When a slide table looks for its zero point, its nut drives back until it meets this part, which therefore sets the origin. It sits round an 8 mm drive screw, directly ahead of a ball bearing of 16 mm outside diameter whose outer ring only may be touched; the inner ring is 8.5 mm across and turns. From the bearing's face forward, the housing's bore is 16 mm for 2.5 mm and then 14.5 mm. The nut, 13.5 mm across, must stop 9.5 mm ahead of the bearing. Homing pushes with up to 75 N, and a crash at full speed with an estimated 1,800 N. A threaded ring behind the bearings presses everything forward. Quantity: 3,000 a year.

This is a stepped ring, so it is turned from free-cutting steel in one go and nickel plated against rust.

The flange is 15.95 mm across and 2.5 thick. It fills the wide part of the bore, so the threaded ring clamps it between the bearing's outer ring and the housing's shoulder, and it needs no fastening of its own. The nose is 13.6 mm across, 0.45 mm clear of the bore a side, and brings the total length to 9.5 mm, which is the origin.

The bore is 10.5 mm. That clears the screw by 1.25 mm a side and the turning inner ring by 1 mm. The nut still meets a face of about 40 mm², so a crash gives 1,800 / 40 = 45 MPa, well within the steel's strength.

The part in CadQuery (millimetres):

```python
"""Origin stopper. Z = 0 is the face on the bearing; the nut homes against its nose."""

import cadquery as cq

LEAD_IN = 0.3
STROKE, OVERTRAVEL = 50, 1
STOP_T = 2
SCRAPER_DEPTH = 3
BUSH_L = 12
BEARING_AT = 88
NUT_L = 9.5
STOP_AT = SCRAPER_DEPTH + BUSH_L + STOP_T
NUT_AT = STOP_AT + STROKE + OVERTRAVEL
ORIGIN_D, ORIGIN_FLANGE, ORIGIN_EDGE, ORIGIN_NOSE_D, ORIGIN_BORE = 15.95, 2.5, 0.1, 13.6, 10.5
ORIGIN_L = BEARING_AT - (NUT_AT + NUT_L + OVERTRAVEL)


def turned(outline):
    """A section of radii and lengths, ready to revolve about Z."""
    return cq.Workplane("XZ").polyline(outline).close()


r, nose, bore = ORIGIN_D / 2, ORIGIN_NOSE_D / 2, ORIGIN_BORE / 2
stopper = turned([(bore, -ORIGIN_L), (nose - LEAD_IN, -ORIGIN_L), (nose, LEAD_IN - ORIGIN_L), (nose, -ORIGIN_FLANGE), (r - ORIGIN_EDGE, -ORIGIN_FLANGE),
                  (r, ORIGIN_EDGE - ORIGIN_FLANGE), (r, 0), (bore, 0)]).revolve(360, (0, 0, 0), (0, 1, 0))

result = stopper
```
